This is the moving table of a pneumatic slide, 3,000 a year. Datum: its top face, centre line and rear end.

It runs on two rows of 2.5 mm balls, centred 4 mm below the top and 10.9 mm either side. The housing walls stand 11.5 mm either side of centre and end 0.6 mm below your top; their inner top edges can be bevelled. Beneath you, a fixed ledge of the housing lies 7.3 mm below the top. The housing's front face is 111.6 mm from your rear end, and a yoke bolted to your front must clear it.

Customers' tools fix on top with M4 screws and 7 mm H7 sleeves at 10 mm pitch. Four M4 cap screws that hold the housing down, 34, 44, 74 and 84 mm from the rear on the centre line, must be reachable through you. A stop carrier bolts to the rear end. Its heel lies against your underside, and an M2.5 screw comes up through it, 8.5 mm from the rear and 0.5 mm right of the centre line, seen from the rear. Loads: 962 N sideways or 8 Nm in pitch. Keep dirt off the balls.

Balls run directly in the table, so it is 16MnCr5, milled soft from flat bar and case-hardened. Top, grooves and centring seats are ground afterwards, when distortion is past. One part then replaces an aluminium plate with two steel strips.

At 6.8 mm thick it clears the housing's ledge by 0.5 mm. The flanks stand 10.3 mm from centre, 1.2 mm from the walls, with gothic grooves of 1.35 mm radius that hold the balls at 45° above and below. The top is 24 mm wide, so a lip on each side overhangs the wall by 0.5 mm; its 30° underside follows a bevelled wall and shields the balls.

Four 8.2 mm holes pass the 7 mm heads of the housing's screws. Between and beyond them, four M4 threads with 7 mm seats take tools on the same grid. The length of 112 mm gives the yoke 0.4 mm of clearance. Both ends have M3 threads and dowel holes, and a blind M2.5 thread in the underside takes the heel's screw.

CAD program (CadQuery, mm):

```python
"""Table.

x runs across from the housing's left face, with the centre line at 16.5; y runs forward from the table's rear end;
z runs up from the housing's base, with the table's top face at 24.
"""

import math
import cadquery as cq

PITCH = {2: 0.4, 2.5: 0.45, 3: 0.5, 4: 0.7}
OVERRUN = {size: 4 * pitch for size, pitch in PITCH.items()}  # a blind thread past its screw's tip: the tap's lead, and the screw's tolerance
CAP_BORE = {2.5: (4.7, 2.7), 3: (6, 3.1)}  # counterbore diameter and depth
DOWEL_L = 6
DOWEL_PILOT = 2.3
DOWEL_DEPTH = 3.9
DOWEL_TIGHT, DOWEL_FIT, DOWEL_SLIP = 2.48, 2.51, 2.6  # reamed to press (in the neighbours), reamed to locate the yoke, and drilled for the carrier, which also bears on the table's underside
LEAD = 0.3
DRILL_POINT = 118
GUIDE_X = 16.5
CHANNEL_HALF = 11.5
BEVEL_ANGLE = 30
GRID, GRID_START = 10, 34
ACCESS_D, SEAT_D, SEAT_DEPTH, TABLE_SEAT_BREAK = 8.2, 7, 1.6, 0.1
ACCESS_YS = [GRID_START + GRID * k for k in (0, 1, 4, 5)]
TABLE_TAP_YS = [GRID_START + GRID * k for k in (2, 3, 6, 7)]
BALL_D = 2.5
BALL_Z, GUIDE_GAP = 20, 1.2
BALL_HALF = CHANNEL_HALF - GUIDE_GAP / 2
ARCH_R = 1.35
RELIEF_W = 1
RELIEF_DEPTH = 0.9
ARCH_OFFSET = (ARCH_R - BALL_D / 2) * math.sqrt(0.5)
TABLE_TOP, TABLE_W, TABLE_L = 24, 24, 112
TABLE_BOTTOM, LIP_ROOT_R = 17.2, 0.5
TABLE_LIP = 0.2  # a land in place of a knife edge
FLANK_HALF = CHANNEL_HALF - GUIDE_GAP
FLANK_TOP = TABLE_TOP - TABLE_LIP - (TABLE_W / 2 - FLANK_HALF) * math.tan(math.radians(BEVEL_ANGLE))
CARRIER_JOINT_Z, YOKE_JOINT_Z = 20.2, 19.8
CARRIER_SCREWS = [(GUIDE_X + s * 5.5, CARRIER_JOINT_Z) for s in (-1, 1)]
CARRIER_DOWEL_AT = (GUIDE_X, CARRIER_JOINT_Z)
YOKE_SCREWS = [(GUIDE_X + s * 6.8, YOKE_JOINT_Z) for s in (-1, 1)]
YOKE_DOWELS = [(GUIDE_X + s * 3.1, YOKE_JOINT_Z) for s in (-1, 1)]
CARRIER_SCREW_L, YOKE_SCREW_L = 10, 12
HEEL_SCREW_AT = (17, 8.5)
HEEL_SCREW_ENTRY = 3
HEEL_TAP_DEPTH = HEEL_SCREW_ENTRY + OVERRUN[2.5]
HEEL_DRILL_DEPTH = HEEL_TAP_DEPTH + 2 * PITCH[2.5]
CARRIER_L = 8.5
CARRIER_TAP_DEPTH = CARRIER_SCREW_L - CARRIER_L + CAP_BORE[3][1] + OVERRUN[3]
YOKE_T = 10
YOKE_TAP_DEPTH = YOKE_SCREW_L - YOKE_T + CAP_BORE[3][1] + OVERRUN[3]
REARWARD = (90, 0, 0)
FORWARD = (-90, 0, 0)
UPWARD = (0, 0, 0)
DOWNWARD = (180, 0, 0)


def tan(degrees):
    return math.tan(math.radians(degrees))


def on_face(points, y, way):
    return [cq.Location((x, y, z), way) for x, z in points]


def on_line(x, ys, z, way):
    return [cq.Location((x, y, z), way) for y in ys]


def turned(profile):
    """A solid of revolution about z from its (radius, z) profile."""
    return cq.Workplane("XZ").polyline(profile).close().revolve(360, (0, 0, 0), (0, 1, 0))


def hole(*steps, lead=0, point=False):
    """What a stepped hole takes away: (diameter, depth) from the mouth inward, with a lead-in and a drill point."""
    radius = steps[0][0] / 2
    profile, above = [(0, 0), (radius + lead, 0)], lead
    for k, (diameter, depth) in enumerate(steps):
        if k or lead:
            profile.append((diameter / 2, -above))
        profile.append((diameter / 2, -depth))
        above = depth
    return turned(profile + [(0, -above - point * steps[-1][0] / 2 / tan(DRILL_POINT / 2))])


def drill_depth(size, thread):
    """A tapped hole in an end is drilled three pitches deeper than its thread; the heel screw's, under the top face, only two."""
    return thread + 3 * PITCH[size]


def tapped(size, depth):
    return hole((size, depth), (size - PITCH[size], drill_depth(size, depth)), point=True)


REAMED_DEPTH = {DOWEL_TIGHT: DOWEL_L / 2, DOWEL_FIT: DOWEL_L / 2 + LEAD}


def dowel_hole(diameter):
    """A reamed hole's pilot goes further than the reamer."""
    steps = [(diameter, REAMED_DEPTH[diameter]), (DOWEL_PILOT, DOWEL_DEPTH)] if diameter in REAMED_DEPTH else [(diameter, DOWEL_DEPTH)]
    return hole(*steps, lead=LEAD, point=True)


def placed(tool, locations):
    """Copies of a tool, one at each location."""
    return cq.Workplane("XY").newObject([tool.val().moved(location) for location in locations])


def ball_groove():
    """A gothic arch round a ball at the origin, with a grinding relief at its root, which lies toward +x."""
    relief = GUIDE_GAP / 2 + RELIEF_DEPTH
    lower = cq.Workplane("XZ").moveTo(-ARCH_OFFSET, -ARCH_OFFSET).circle(ARCH_R).extrude(-TABLE_L)
    upper = cq.Workplane("XZ").moveTo(-ARCH_OFFSET, ARCH_OFFSET).circle(ARCH_R).extrude(-TABLE_L)
    root = cq.Workplane("XZ").moveTo(relief / 2, 0).rect(relief, RELIEF_W).extrude(-TABLE_L)
    return lower.intersect(upper).union(root)


left = [(GUIDE_X - TABLE_W / 2, TABLE_TOP), (GUIDE_X - TABLE_W / 2, TABLE_TOP - TABLE_LIP), (GUIDE_X - FLANK_HALF, FLANK_TOP),
        (GUIDE_X - FLANK_HALF, TABLE_BOTTOM + LEAD), (GUIDE_X - FLANK_HALF + LEAD, TABLE_BOTTOM)]
thick = TABLE_TOP - TABLE_BOTTOM

table = (
    cq.Workplane("XZ")
    .polyline(left + [(2 * GUIDE_X - x, z) for x, z in left[::-1]])
    .close()
    .extrude(-TABLE_L)
    .edges("|Y")
    .filter(lambda e: abs(e.Center().z - FLANK_TOP) < 0.01)
    .fillet(LIP_ROOT_R)
    .cut(ball_groove().translate((GUIDE_X - BALL_HALF, 0, BALL_Z)))
    .cut(ball_groove().rotate((0, 0, 0), (0, 1, 0), 180).translate((GUIDE_X + BALL_HALF, 0, BALL_Z)))
)

table = table.cut(placed(hole((ACCESS_D, thick)), on_line(GUIDE_X, ACCESS_YS, TABLE_TOP, UPWARD)))
table = table.cut(placed(hole((SEAT_D, SEAT_DEPTH), (4, thick), lead=TABLE_SEAT_BREAK),
                         on_line(GUIDE_X, TABLE_TAP_YS, TABLE_TOP, UPWARD)))
for y, way, screws, depth, dowels, fit in ((0, REARWARD, CARRIER_SCREWS, CARRIER_TAP_DEPTH, [CARRIER_DOWEL_AT], DOWEL_SLIP),
                                           (TABLE_L, FORWARD, YOKE_SCREWS, YOKE_TAP_DEPTH, YOKE_DOWELS, DOWEL_FIT)):
    table = table.cut(placed(tapped(3, depth), on_face(screws, y, way)))
    table = table.cut(placed(dowel_hole(fit), on_face(dowels, y, way)))
table = table.cut(placed(hole((2.5, HEEL_TAP_DEPTH), (2.5 - PITCH[2.5], HEEL_DRILL_DEPTH)),
                         [cq.Location((*HEEL_SCREW_AT, TABLE_BOTTOM), DOWNWARD)]))

result = table
```
